Needed: the middle gear of a two-stage drive, 8:1 overall, between a small motor and a vacuum robot's brush roll.

Datum: the gear pin's axis, z = 0 at the case's thrust face.
- It turns on a fixed 2 mm steel pin. The cover's thrust face is at z = 8.4.
- Motor pinion: brass, 12 teeth, module 0.6, profile shift +0.3, 18 mm away, teeth from z = −0.3 to 4.7.
- Output wheel: acetal, 48 teeth, module 0.6, no shift, 21.6 mm away on the opposite side, teeth from z = 4.0 to 7.5. Below them its hub, 13.2 mm across, runs down to z = −1.8.
- The output carries 0.055 N·m, and 0.2 N·m in a jam. This gear turns at about 2,400 rpm.
- Closed case, some fine dust, no oil. Yearly need: 300,000.

The two centre distances settle the teeth: 48 for the pinion and 24 for the output wheel, giving 4:1 and 2:1. The 48 teeth carry a shift of −0.3 to match the pinion.

Unfilled nylon runs dry on the steel pin and against acetal, and avoids acetal rubbing on acetal. In a jam the 24-tooth gear carries 0.2 / 0.0144 = 14 N over 3.5 mm of face, about 20 MPa at the root.

The large gear is 3 mm wide and ends at least 0.6 mm short of the output wheel's teeth. Its own tips, 29.6 mm across, pass that wheel's hub with only 0.2 mm to spare. The whole gear is 8 mm long, which leaves 0.4 mm of end play.

A solid 24-tooth gear would be a thick lump that shrinks unevenly. A ring-shaped hollow, 6 mm deep, leaves a 5 mm hub inside and about 1.7 mm of wall under the teeth. The bore is 2.15 mm and runs the full length. The gate sits on the large gear's end face, away from every tooth.

The model, in CadQuery:

```python
"""Brush cluster gear."""

import math
import cadquery as cq

DRAFT = 1.0
FINE = 0.6
SHIFT = 0.3  # added to pinions and taken from their wheels
BRUSH_TEETH = (48, 24)


def polar(r, angle):
    return r * math.cos(math.radians(angle)), r * math.sin(math.radians(angle))


def gear(module, teeth, start, end, shift=0.0):
    """20 degree involute teeth, the first on +x, thinned by 0.08 module."""
    pitch = module * teeth / 2
    base = pitch * math.cos(math.radians(20))
    tip = pitch + module * (0.95 + shift)
    root = pitch - module * (1.25 - shift)
    middle = (base + tip) / 2

    def involute(r):
        a = math.acos(min(base / r, 1))
        return math.tan(a) - a

    def half(r):
        thickness = module * (math.pi / 2 + 2 * shift * math.tan(math.radians(20)) - 0.08)
        return math.degrees(thickness / (2 * pitch) + involute(pitch) - involute(r))

    def at(r, side, tooth):
        return polar(r, 360 * tooth / teeth + side * half(r))

    outline = cq.Workplane("XY", origin=(0, 0, start)).moveTo(*at(root, 1, -1))
    for k in range(teeth):
        outline = (
            outline.lineTo(*at(root, -1, k))
            .lineTo(*at(base, -1, k))
            .threePointArc(at(middle, -1, k), at(tip, -1, k))
            .lineTo(*at(tip, 1, k))
            .threePointArc(at(middle, 1, k), at(base, 1, k))
            .lineTo(*at(root, 1, k))
        )
    return outline.close().extrude(end - start)


slope = math.tan(math.radians(DRAFT))

# ring-shaped pocket around the hub, drafted on both walls
pocket = (
    cq.Workplane("XZ")
    .polyline([
        (5 / 2 - 6.5 * slope, 0),
        (9.6 / 2, 0),
        (9.6 / 2 - 6 * slope, 6),
        (5 / 2 - 0.5 * slope, 6),
    ])
    .close()
    .revolve(360, (0, 0), (0, 1))
)

cluster = (
    gear(FINE, BRUSH_TEETH[0], 0, 3, -SHIFT)
    .union(gear(FINE, BRUSH_TEETH[1], 3, 8))
    .cut(pocket)
    .cut(cq.Workplane("XY").circle(2.15 / 2).extrude(8))
)

result = cluster
```
